Radio noise leaks through the gap between a transceiver cage's roof and the front panel. This part bridges that gap electrically along the top edge; 1,000,000 a year.

The roof is 0.25 sheet. Its front edge has a notch 13.4 wide and 0.3 deep. Taking the bottom of that notch as datum, three pegs stand 0.8 behind it, at the middle and 5.7 to each side. They are 0.55 across and 0.15 high, and will be headed to 0.7. The panel's edge crosses about 4 behind the datum, 0.35 above the roof, and arrives from the front as the board is fitted. A module slides directly under the roof, so nothing may hang below it or stand ahead of the notch.

With 0.35 between roof and panel, the strip has to be very thin to leave room for movement. I take 301 stainless, full hard, 0.05 thick, stamped in a progressive die and nickel plated for contact.

A band 13.3 wide lies on the roof, with three holes of 0.6 over the pegs. Behind it run five separate fingers, with slots of 0.35 at 2.8 pitch between them, so each finds the panel's edge for itself. Each finger is an arch that stands 0.59 above the roof, so the panel presses it in by about 0.24. Its free tip starts 0.2 off the roof and lands under that press, which gives the arch a second support.

The arch slopes up from the front, so the panel rides on to it. At the front a lip turns down by 80 degrees into the notch. It covers the sheet's edge and ends just above the roof's underside, clear of the module.

CAD program (OpenSCAD, mm):

```openscad
// Top spring.

$fn = 96;

T = 0.25;
PLAY = 0.05;
FOIL = 0.05;         // full-hard strip
LIP_R = 0.2;         // the lip that covers the wall's edge
LIP_ANGLE = 80;
BAND = 1.45;
KNEE = 2.3;
CREST = 4.0;
FINGER_L = 5.85;
ARCH = 0.55;         // the bezel presses each finger in by about 0.2
KNEE_SHARE = 0.7;
TIP_LIFT = 0.2;      // the tips then land on the wall
ROOT_R = 0.5;
ARCH_R = 1.5;
FINGER_PITCH = 2.8;
FINGER_GAP = 0.35;
GAP_X = 1.1;
PEG_D = 0.55;
PEG_X = 0.8;
TOP_W = 13.3;
TOP_FINGERS = 5;
TOP_PEGS = [-5.7, 0, 5.7];
eps = 0.01;

function slope(run, angle) = run * tan(angle);

function heading(from, to) = (atan2(to.y - from.y, to.x - from.x) + 360) % 360;

// Unit vector to the right of a heading.
function right(angle) = [sin(angle), -cos(angle)];

// Points of the tangent arc at a corner, shifted sideways.
function bend(before, corner, after, radius, shift) =
    let (
        come = heading(before, corner),
        turn = heading(corner, after) - come,
        reach = slope(radius, abs(turn) / 2),
        r = sign(turn) * radius,
        centre = corner - reach * [cos(come), sin(come)] - r * right(come),
        steps = ceil(abs(turn) * $fn / 360)
    )
    [for (i = [0:steps]) centre + (r + shift) * right(come + turn * i / steps)];

// Line through the points, with a tangent arc at each corner, shifted sideways.
function bent_line(points, radii, shift) =
    let (last = len(points) - 1)
    [
        points[0] + shift * right(heading(points[0], points[1])),
        for (i = [1:last - 1])
            each bend(points[i - 1], points[i], points[i + 1], radii[i - 1], shift),
        points[last] + shift * right(heading(points[last - 1], points[last]))
    ];

function reversed(list) = [for (i = [len(list) - 1:-1:0]) list[i]];

width = TOP_W;
fingers = TOP_FINGERS;
pegs = TOP_PEGS;
arch = ARCH;

top = FOIL / 2;
front = slope(LIP_R + FOIL / 2, LIP_ANGLE / 2);
points = [
    [front + slope(T, 90 - LIP_ANGLE), top - T],
    [front, top],
    [-BAND, top],
    [-KNEE, top + KNEE_SHARE * arch],
    [-CREST, top + arch],
    [-FINGER_L, top + TIP_LIFT]
];
radii = [LIP_R + FOIL / 2, ROOT_R, ARCH_R, ARCH_R];
one_side = bent_line(points, radii, FOIL / 2);
other_side = reversed(bent_line(points, radii, -FOIL / 2));

module slot(length, d) {
    hull()
        for (x = [-1, 1] * (length - d) / 2)
            translate([x, 0]) circle(d = d);
}

module spring() {
    rotate([90, 0, 0])
        linear_extrude(width, center = true)
            polygon(concat(one_side, other_side));
}

module gaps() {
    for (i = [0:fingers - 2])
        translate([-GAP_X - FINGER_L / 2, (i - (fingers - 2) / 2) * FINGER_PITCH, -eps])
            linear_extrude(2 * arch + eps)
                slot(FINGER_L, FINGER_GAP);
}

module peg_holes() {
    for (y = pegs)
        translate([-PEG_X, y, -eps])
            cylinder(d = PEG_D + PLAY, h = 2 * arch + eps);
}

difference() {
    spring();
    gaps();
    peg_holes();
}
```
